This part closes a 50 mL sample tube by hand or by machine, and must hold 0.95 bar without leaking. All depths are measured down from the tube's rim.

The neck has a right-hand thread with two starts at 2 mm pitch, crests 31.3 mm and root 29.5 mm, from 2 to 9 mm down. The rim is flat from 28.5 to 29.3 mm across and is the stop. The mouth narrows to 27.5 mm at 1 mm down; the smooth bore is 27.46 mm at 2.9 mm.

Stay within 2.5 mm above the rim and 13.5 mm below it. Capping chucks grip 34 to 35.5 mm, and gloved fingers apply up to 0.7 N m. Backed off by three quarters of a turn, it must vent in a 121 °C autoclave. It also sees -80 °C, ethanol and bleach. We need 20 million a year at about US$0.03 each, fitted without handwork.

At three cents, a separate seal is hard to afford, so the seal is moulded in. A lip 3.5 mm tall hangs from the ceiling into the mouth. Its round bead is 27.76 mm across, against a 27.46 mm bore, which gives 0.3 mm of squeeze. It leaves the mouth after 2.4 mm of lift; three quarters of a turn gives 3 mm, so the cap vents.

Polypropylene is chosen because polyethylene softens at 121 °C. The piece is injection moulded. The bead stands only 0.2 mm proud, so the lip can bend inward by 1.5% to release it once the steel inside is drawn.

The thread zone, drawn plain at 31.5 mm, runs up to the ceiling so that a threaded core can unscrew. Below it, a 2.5 mm entry widens to 32 mm and centres the cap on the neck.

Outside, 80 drafted ribs give grip above a 34.5 mm band. The gate scar sits in a dimple, with a pad beneath to keep the 1.5 mm top even.

CAD program (CadQuery, mm):

```python
"""Cap. Stands on its open end at the origin."""

from math import radians, tan
import cadquery as cq

length = 115
barrel_d = 29.3
shoulder_d = 27.3
cone_h = 15
wall = 1
cap_d = 34.5  # over the plain band at the open end
cap_h = 13
band_h = 1
skirt_d = 33.9  # between the ribs
cap_top = 1.5
cap_draft = 0.5  # degrees
top_edge_r = 0.8
band_edge_r = 0.5
inside_r = 0.4
rib_count = 80
rib_h = 0.25
rib_r = 0.55
rib_end_r = 0.4
rib_l = 11
dimple_d = 2.5
dimple_depth = 0.3
thread_d = 31.5  # between the neck's crests and the cap's roots
thread_play = 0.2  # a side
thread_l = 7  # engaged, with the lead-in
thread_ramp = 0.8  # the neck's lead-in and run-out; the groove runs through both
neck_band = 2  # between thread and rim
entry_d = 32  # plain entry that centres the cap
lip_h = 3.5
lip_wall = 0.5
lip_edge_r = 0.25  # at its nose and root
bead_w = 1.2  # a round bead at the nose
bead_h = 0.2  # strips from the mould once the steel inside the lip is drawn
lip_squeeze = 0.3  # on the diameter
cap_z = length - cap_h
rim_z = length - cap_top
thread_top = rim_z - neck_band
thread_z = thread_top - thread_l
neck_z = thread_z - thread_ramp
ceiling = cap_h - cap_top
nose_z = ceiling - lip_h
taper = (barrel_d - shoulder_d) / 2 / (neck_z - cone_h)


def outer_r(z):
    return shoulder_d / 2 + taper * (z - cone_h)


def bore_r(z):
    return outer_r(z) - wall


lip_r = bore_r(cap_z + nose_z + bead_w / 2) + lip_squeeze / 2 - bead_h
nose_r = lip_r - lip_wall + tan(radians(cap_draft)) * lip_h


def corner(*points):
    return lambda edge: edge.geomType() == "CIRCLE" and any(
        abs(edge.radius() - r) < 1e-3 and abs(edge.Center().z - z) < 1e-3 for r, z in points
    )


entry_h = thread_z - cap_z
slope = tan(radians(cap_draft))
band_edge, top_edge = (cap_d / 2, 0), (skirt_d / 2 - slope * (cap_h - band_h), cap_h)
nose, bead_end = (lip_r, nose_z), (lip_r, nose_z + bead_w)
outer_root, inner_root = (lip_r, ceiling), (lip_r - lip_wall, ceiling)
dimple_r = (dimple_d**2 / 4 + dimple_depth**2) / (2 * dimple_depth)

rib = (
    cq.Workplane(obj=cq.Solid.makeCone(rib_r, rib_r - slope * rib_l, rib_l))
    .faces(">Z")
    .edges()
    .fillet(rib_end_r)
)

cap = (
    cq.Workplane("XZ")
    # Threaded skirt and top; a pad under the dimple keeps the wall even
    .polyline([
        (entry_d / 2, 0), band_edge, (cap_d / 2, band_h), (skirt_d / 2, band_h), top_edge, (0, cap_h),
        (0, ceiling - dimple_depth), (dimple_d / 2, ceiling - dimple_depth), (dimple_d, ceiling),
        # Plug lip
        inner_root, (nose_r, nose_z), nose,
    ])
    .threePointArc((lip_r + bead_h, nose_z + bead_w / 2), bead_end)
    .polyline([
        outer_root, (thread_d / 2, ceiling), (thread_d / 2, entry_h), ((thread_d + thread_play) / 2, entry_h),
    ], includeCurrent=True)
    .close()
    .revolve(360, (0, 0), (0, 1))
)
cap = cap.edges().filter(corner(top_edge)).fillet(top_edge_r)
cap = cap.edges().filter(corner(band_edge)).fillet(band_edge_r)
cap = cap.edges().filter(corner((thread_d / 2, ceiling))).fillet(inside_r)
cap = cap.edges().filter(corner(nose, outer_root, inner_root)).fillet(lip_edge_r)

# Gate dimple
cap = cap.cut(cq.Workplane("XY", origin=(0, 0, cap_h - dimple_depth + dimple_r)).sphere(dimple_r))

# Grip ribs
ribs = (
    cq.Workplane("XY", origin=(0, 0, band_h))
    .polarArray(skirt_d / 2 + rib_h - rib_r, 0, 360, rib_count)
    .eachpoint(lambda loc: rib.val().moved(loc), True)
)

result = cap.union(ribs)
```
